Hangs the pilot's camera under the nose of a farm drone.
- Datum: the point midway between two M4 screws, 44 mm apart across the aircraft, in the underside of a plastic floor. The floor slopes 12 degrees, nose high.
- The camera has a cross bar 70 mm wide with two M3 threads in each end, 12 mm apart fore and aft. The bar's centre lies 48 mm below the floor, measured square to it, and 4 mm aft.
- The camera must hang plumb when the aircraft stands level.
- Its cable, with a grommet, passes up through the floor at the datum. The grommet's flange, 13 mm across and 1.5 mm thick, lies under the floor.
- Camera mass 95 g. Vibration from the rotors, stones and wash water from below.
- 3,000 a year.

The camera is held by its two ends, so a channel with a cheek on each side is the natural shape. With only 95 g to carry, 2 mm sheet is plenty, and two bends make it. 5052-H32 bends without cracking and resists fertiliser, with powder coat on top.

The cheeks stand 70 mm apart inside, to fit the camera's bar. The slope is taken out by the holes alone: the pair of 3.4 mm holes in each cheek is turned 12 degrees against the floor, so the camera hangs plumb and the bends stay square. The cheeks' lower edges follow the same angle and lie level.

The top has two 4.5 mm screw holes and a 14 mm hole between them, which clears the cable's grommet. All holes are cut flat by laser before bending, and none lies close enough to a bend to be pulled out of round.

CAD program (CadQuery, mm):

```python
"""Camera bracket."""

import math
import cadquery as cq

BOTH = (-1, 1)

SLOPE = 12
SHEET = 2
SENSOR_W, SENSOR_SCREW_Y = 70, 22  # between the cheeks
BRACKET_PORT = 14  # clears the cable's grommet
SENSOR_PITCH = 12


def sensor_screws(x, z, pitch):
    """The sensor's two screws in the side view, about its place and along its pitch."""
    a = math.radians(pitch)
    return [(x + s * SENSOR_PITCH / 2 * math.sin(a), z + s * SENSOR_PITCH / 2 * math.cos(a)) for s in BOTH]


cheek = [(17, 1), (17, -8), (32, -51), (-18, -62), (-17, -8), (-17, 1)]
t, w = SHEET, SENSOR_W / 2

# the bent sheet, open below
inside = (
    cq.Workplane("XY", origin=(0, 0, -t))
    .box(120, 2 * w, 70, centered=(True, True, False))
    .translate((0, 0, -70))
    .edges("|X and >Z")
    .fillet(t)
)
channel = (
    cq.Workplane("XY", origin=(0, 0, -70))
    .box(120, 2 * (w + t), 70, centered=(True, True, False))
    .edges("|X and >Z")
    .fillet(2 * t)
    .cut(inside)
)

# the cheeks' outline
outline = (
    cq.Workplane("XZ")
    .polyline(cheek)
    .close()
    .extrude(50, both=True)
    .edges("|Y and (<Z or >X)")
    .fillet(3)
)

screws = (
    cq.Workplane("XZ")
    .pushPoints(sensor_screws(4, -48, 90 - SLOPE))
    .circle(3.4 / 2)
    .extrude(50, both=True)
)

bracket = (
    channel.intersect(outline)
    .faces(">Z")
    .workplane(origin=(0, 0, 0))
    .pushPoints([(0, s * SENSOR_SCREW_Y) for s in BOTH])
    .hole(4.5)
    .faces(">Z")
    .workplane(origin=(0, 0, 0))
    .hole(BRACKET_PORT)
    .cut(screws)
)

result = bracket
```
